This is the standing core of a drone's direct-drive propeller motor. Heights count from the deck it bolts to, with four M5 screws at ±30.5 and ±53 mm from the axis. Two bearings, 25 × 37 × 7 mm, sit at 7 to 14 mm, put in from below, and at 62 to 69 mm, put in from above. The stator has a 44 mm bore and stands from 35 to 68 mm; its windings begin at 31 mm, from 32 mm radius outward. The shaft turns inside, with a spring washer and retaining ring under the lower bearing. A cowl needs two M4 threads 22 mm up, on opposite sides, in faces 23.7 mm from the axis. Thrust reaches 220 N and torque 15 N m. Cooling air must pass below the stator. 240,000 a year.

The bearings and the stator have to share one axis, so one piece carries all three. At this volume I die-cast it in A380, turn the seats and tap the cowl's two threads.

The hub is 69 mm tall. Its lower bearing seat is 36.98 mm, a press fit; the upper is 37.02 mm, so that bearing is bonded and isn't squeezed. The bore between them gives both bearings a shoulder, and narrows to 33.6 mm midway. Bearing tables allow 35 mm at most for this size, so that a shoulder is at least 1 mm high. At the bearings the bore is 34.8 mm wide, which makes the shoulders 1.1 mm high; cores 0.8 mm thicker would leave them only 0.7 mm. The cores step out to the seats 0.5 mm short of each shoulder, which leaves metal to face it square. The stator slides onto 43.96 mm down to a ledge 1.4 mm wide, and is bonded. Torque loads that bond with 15,000 / 22 = 680 N over some 4,500 mm², or 0.15 MPa.

Four arms run out to the screws instead of a full disc, so air can rise between them. Each is 11 mm wide and 4 mm thick, with an upright rib of 4 mm that falls away outward and stays under the windings. The screws are 61 mm from the axis, so torque puts about 61 N on each.

The model, in FreeCAD:

```python
"""Motor base; z = 0 lies 30 mm below the deck that it bolts to."""

import math
import FreeCAD as App
import Part
from FreeCAD import Vector

DRAFT = 1
BOTH = (1, -1)
PITCH = {3: 0.5, 4: 0.7, 5: 0.8, 6: 1, 8: 1.25}  # ISO coarse threads
DECK = 30
MOTOR_EARS = [(x * 30.5, y * 53) for x in BOTH for y in BOTH]
SHROUD_SCREW = 52
STATOR_Z = 65
STATOR_BORE = 44
HUB_D = 47
HUB_TOP = 99
BEARING_D = 37
BEARING_W = 7
BEARING_Z = (37, 92)
STATOR_SEAT = STATOR_BORE - 0.04
SEAT_D = (BEARING_D - 0.02, BEARING_D + 0.02)  # pressed at the foot, bonded at the propeller's end: each bearing has one tight ring only


def tan(a):
    return math.tan(math.radians(a))


def strip(x, y, w, a, b, draft):
    """A bar of width w from the z axis to (x, y), drawn from z = a to b; it narrows toward b by the draft."""
    along = Vector(x, y, 0).normalize()
    side = Vector(-along.y, along.x, 0)
    wires = []
    for z in (a, b):
        inset = (z - a) * tan(draft)
        start = along * inset + Vector(0, 0, z)
        end = Vector(x, y, z) - along * inset
        half = side * (w / 2 - inset)
        wires.append(Part.makePolygon([start - half, end - half, end + half, start + half, start - half]))
    return Part.makeLoft(wires, True, True)


def rounded_square(w, r, x, y, z):
    c = w / 2 - r
    corners = [(c, c, 0), (-c, c, 90), (-c, -c, 180), (c, -c, 270)]
    arcs = [Part.makeCircle(r, Vector(x + i, y + j, z), Vector(0, 0, 1), a, a + 90) for i, j, a in corners]
    lines = [Part.makeLine(p.Vertexes[-1].Point, q.Vertexes[0].Point) for p, q in zip(arcs, arcs[1:] + arcs[:1])]
    return Part.Wire([e for pair in zip(arcs, lines) for e in pair])


def pad(w, r, x, y, a, b, draft=DRAFT):
    """A square pad with rounded corners; it narrows toward b by the draft."""
    inset = (b - a) * tan(draft)
    return Part.makeLoft([rounded_square(w, r, x, y, a), rounded_square(w - 2 * inset, r - inset, x, y, b)], True, True)


def spun(profile):
    """The profile (radius, z) revolved about z."""
    points = [Vector(r, 0, z) for r, z in profile]
    solid = Part.Face(Part.makePolygon(points + points[:1])).revolve(Vector(0, 0, 0), Vector(0, 0, 1), 360)
    if solid.Volume < 0:
        solid.reverse()
    return solid


def drill(start, along, d, depth, tap):
    """The tool for a machined hole; tap is the length of its thread."""
    r = round(d - PITCH[d], 1) / 2
    tool = spun([(0, -3), (d / 2, -3), (d / 2, tap), (r, tap), (r, depth), (0, depth + r / tan(59))])
    tool.Placement = App.Placement(start, App.Rotation(Vector(0, 0, 1), along))
    return tool


BASE_BORE = [(SEAT_D[0] / 2 + 0.5, DECK), (SEAT_D[0] / 2, DECK + 0.5), (SEAT_D[0] / 2, BEARING_Z[0] + BEARING_W), (16.5, BEARING_Z[0] + BEARING_W),
             (16.5, BEARING_Z[1]), (SEAT_D[1] / 2, BEARING_Z[1]), (SEAT_D[1] / 2, HUB_TOP - 0.5), (SEAT_D[1] / 2 + 0.5, HUB_TOP)]
BASE_HOLES = [drill(Vector(0, s * (HUB_D / 2 + 0.2), SHROUD_SCREW), Vector(0, -s, 0), 4, 10, 8) for s in BOTH]


def base_casting():
    base = spun([(0, DECK), (HUB_D / 2 + 0.55, DECK), (HUB_D / 2 - 0.1, STATOR_Z), (STATOR_BORE / 2 + 0.8, STATOR_Z), (STATOR_BORE / 2 + 0.25, HUB_TOP), (0, HUB_TOP)])
    rib_limit = spun([(0, DECK), (54, DECK), (53, DECK + 5), (20, 56), (0, 56)])
    for x, y in MOTOR_EARS:
        base = base.fuse(strip(x, y, 11, DECK, DECK + 4, 3)).removeSplitter()
        base = base.fuse(pad(12, 3, x, y, DECK, DECK + 5)).removeSplitter()
        base = base.fuse(strip(x, y, 4, DECK, 60, 1.5).common(rib_limit)).removeSplitter()
    low, high = BEARING_Z[0] + BEARING_W - 0.5, BEARING_Z[1] + 0.5  # the cores' steps leave 0.5 to face the bearings' shoulders
    base = base.cut(spun([(0, DECK), (18.2, DECK), (17.8, low), (17.4, low), (16.8, 70), (17.4, high), (17.8, high), (18.2, HUB_TOP), (0, HUB_TOP)]))
    for x, y in MOTOR_EARS:
        base = base.cut(Part.makeCone(6.1 / 2, 6.1 / 2 - 5 * tan(4), 5, Vector(x, y, DECK)))
    return base


base = base_casting()
base = base.cut(spun([(0, DECK), *BASE_BORE, (0, HUB_TOP)]))
base = base.cut(spun([(30, STATOR_Z), (STATOR_SEAT / 2, STATOR_Z), (STATOR_SEAT / 2, HUB_TOP - 0.5), (STATOR_SEAT / 2 - 0.5, HUB_TOP), (30, HUB_TOP)]))
for tool in BASE_HOLES:
    base = base.cut(tool)

result = base.removeSplitter()
Part.show(result)
```
